This piece joins a back-support exoskeleton's strut to its hip hub and lets the strut swing sideways, from 10 degrees inward to 55 outward; 1,000 are needed a year, half for each side of the body. Take the swing axis as x and the piece's length as y: the hub's fork has cheeks 20 mm apart, a floor at y = -13 and a 6 mm pin, which runs in two bushes of 8 mm outside diameter with flanges 12 mm across and 1 mm thick, while the strut ends in a tongue 8 mm thick, rounded to 11 mm about a 6 mm pin along z at y = 25, with shoulders 14 mm from that pin and 4 mm dowel holes at (6.25, 26.8) and (-6.25, 23.2). Each of 150,000 bends loads the upper joint with up to 23 N m about its pin and 12 N m of twist about y, in sweat and dust.

The joint must hold bending and twist in a small space through many cycles, so I mill the piece from 7075-T6 and anodise it. The lower eye is 17.8 mm wide; with two 1 mm flanges it fills 19.8 of the fork's 20 mm. Its 8 mm radius clears the fork's floor by 5 mm as it swings.

A slot of 8.1 mm takes the tongue and leaves two cheeks of 3.95 mm. At its floor they are 17.8 mm wide: 23 N m gives 55 MPa there, and the twist adds about 70. The floor's corners therefore have a radius of 3.2 mm, and it lies 3.5 mm below the tongue's end. Above it, the cheeks widen to 22 mm around the holes.

The dowels, 13 mm apart, carry 1.8 kN each. Their holes are reamed through both pieces together; they are the hardest-worked spot and need a fatigue test. All holes run right through, so the piece turns over for the other side.

The part in FreeCAD (millimetres):

```python
"""Knuckle."""

import math
import FreeCAD as App
import Part
from FreeCAD import Vector

PIN_D = 6
BUSH_D = 8
KNUCKLE_L, KNUCKLE_W, KNUCKLE_T, KNUCKLE_SLOT = 25, 17.8, 16, 8.1
HEEL, HEEL_R = 14.5, 3.2  # the slot's floor below the pin, and its round corners, where the cheeks flex at every lift
KEY_D = 4
KEY_R = 6.5
LINK_ANGLE = 37
LINK_W = 22


def polar(r, angle):
    return r * math.cos(math.radians(angle)), r * math.sin(math.radians(angle))


KNUCKLE_KEYS = [(x, KNUCKLE_L + y) for x, y in (polar(KEY_R, half - 2 * LINK_ANGLE) for half in (90, 270))]  # across the knuckle, where they take the strut's twist too


def knuckle_slot():
    y0 = KNUCKLE_L - HEEL
    slot = Part.makeBox(40, 50 - y0, KNUCKLE_SLOT, Vector(-20, y0, -KNUCKLE_SLOT / 2))
    return slot.makeFillet(HEEL_R, [e for e in slot.Edges if abs(e.CenterOfMass.x) < 1e-6])


# flat body with a round end about the pin
z0 = -KNUCKLE_T / 2
sides = Part.makePolygon([
    Vector(-LINK_W / 2, KNUCKLE_L, z0),
    Vector(-LINK_W / 2, 19, z0),
    Vector(-KNUCKLE_W / 2, 14, z0),
    Vector(-KNUCKLE_W / 2, 0, z0),
    Vector(KNUCKLE_W / 2, 0, z0),
    Vector(KNUCKLE_W / 2, 14, z0),
    Vector(LINK_W / 2, 19, z0),
    Vector(LINK_W / 2, KNUCKLE_L, z0),
])
end = Part.Arc(
    Vector(LINK_W / 2, KNUCKLE_L, z0),
    Vector(0, KNUCKLE_L + LINK_W / 2, z0),
    Vector(-LINK_W / 2, KNUCKLE_L, z0),
).toShape()
body = Part.Face(Part.Wire(sides.Edges + [end])).extrude(Vector(0, 0, KNUCKLE_T))
bends = [e for e in body.Edges if abs(e.CenterOfMass.z) < 1e-6 and 13 < e.CenterOfMass.y < 20]
body = body.makeFillet(6, bends)

# half-round eye, along x
x0 = -KNUCKLE_W / 2
low, high = Vector(x0, 0, -KNUCKLE_T / 2), Vector(x0, 0, KNUCKLE_T / 2)
bow = Part.Arc(low, Vector(x0, -KNUCKLE_T / 2, 0), high).toShape()
eye = Part.Face(Part.Wire([bow, Part.makeLine(high, low)])).extrude(Vector(KNUCKLE_W, 0, 0))

knuckle = body.fuse(eye).removeSplitter()
knuckle = knuckle.cut(knuckle_slot())

# bush, pin and keys
knuckle = knuckle.cut(Part.makeCylinder(BUSH_D / 2, 40, Vector(-20, 0, 0), Vector(1, 0, 0)))
knuckle = knuckle.cut(Part.makeCylinder(PIN_D / 2, 40, Vector(0, KNUCKLE_L, -20)))
for x, y in KNUCKLE_KEYS:
    knuckle = knuckle.cut(Part.makeCylinder(KEY_D / 2, 40, Vector(x, y, -20)))

result = knuckle.removeSplitter()
Part.show(result)
```
